- A thumb presses this to free a wheelchair's armrest; it pushes a yoke that draws a lock pin.
- Datum: mid-plane of the catch housing, on the button's axis, outward positive.
- Housing: outer face at 16.3 mm, with a round well 25 mm across whose rim is at 21.3 mm. A 12.5 mm hole leads inward from the well.
- Yoke: an 8 mm post comes from the far side and ends at 4 mm. It has a clearance hole for a 3.5 mm tapping screw, whose tip reaches 12.7 mm.
- Return spring: 11.5 mm outside, 9.7 mm inside. It stands on the far wall at -12.5 mm and is about 34 mm long when fitted.
- Travel: 4 mm inward, then a firm stop.
- Force: about 10 N.
- Rain and sun. 20,000 a year.

It slides thousands of times without grease and must hold a screw thread, so it is moulded in acetal, in red so that it is easy to find. The grade must be UV-stabilised, as plain acetal chalks and cracks in the sun.

The shape is a cap on a stem. The cap is 24 mm across, 0.5 mm clear of the well all round, and its top stands 3 mm above the rim for the thumb. Its skirt ends at 20.3 mm, so it lands on the housing's face after exactly 4 mm. That makes the stop without another part.

The spring pushes under the 2.5 mm top, 34.3 mm from its seat. The stem runs down inside it, tapering from 7.6 to 7 mm for the mould, and meets the yoke's post at 4 mm. A 2.8 mm pilot hole, 15.8 mm deep, takes in 8.7 mm of the screw and leaves room beyond its tip. The point is about 3 mm of that, so about 6 mm of full thread holds, which is ample for a pull of 10 N. The skirt is only 1.8 mm thick, which keeps the cap an even shell.

The model, in CadQuery:

```python
"""Button."""

import cadquery as cq

SHELL = 2.5
DRAFT = 1
SMALL_PILOT = 2.8
CHEEK_OUT = 16.3
BUTTON = 24
BUTTON_STROKE = 4
BUTTON_JOINT = 4
BUTTON_TOP = CHEEK_OUT + BUTTON_STROKE + 4

skirt = CHEEK_OUT + BUTTON_STROKE
button = (
    cq.Workplane("XZ")
    .polyline([
        (0, BUTTON_TOP), (BUTTON / 2 - 0.1, BUTTON_TOP), (BUTTON / 2, skirt),
        (BUTTON / 2 - 1.8, skirt), (BUTTON / 2 - 1.9, BUTTON_TOP - SHELL), (3.8, BUTTON_TOP - SHELL),
        (3.5, BUTTON_JOINT), (0, BUTTON_JOINT),
    ])
    .close()
    .revolve(360, (0, 0, 0), (0, 1, 0))
    .faces(">Z").edges().fillet(1.5)
)

# A moulded hole that is widest at its mouth and narrows with its pin's draft.
pilot = (
    cq.Workplane("XY", origin=(0, 0, BUTTON_JOINT))
    .circle(SMALL_PILOT / 2)
    .extrude(BUTTON_TOP - SHELL - 2 - BUTTON_JOINT, taper=DRAFT / 2)
)

result = button.cut(pilot)
```
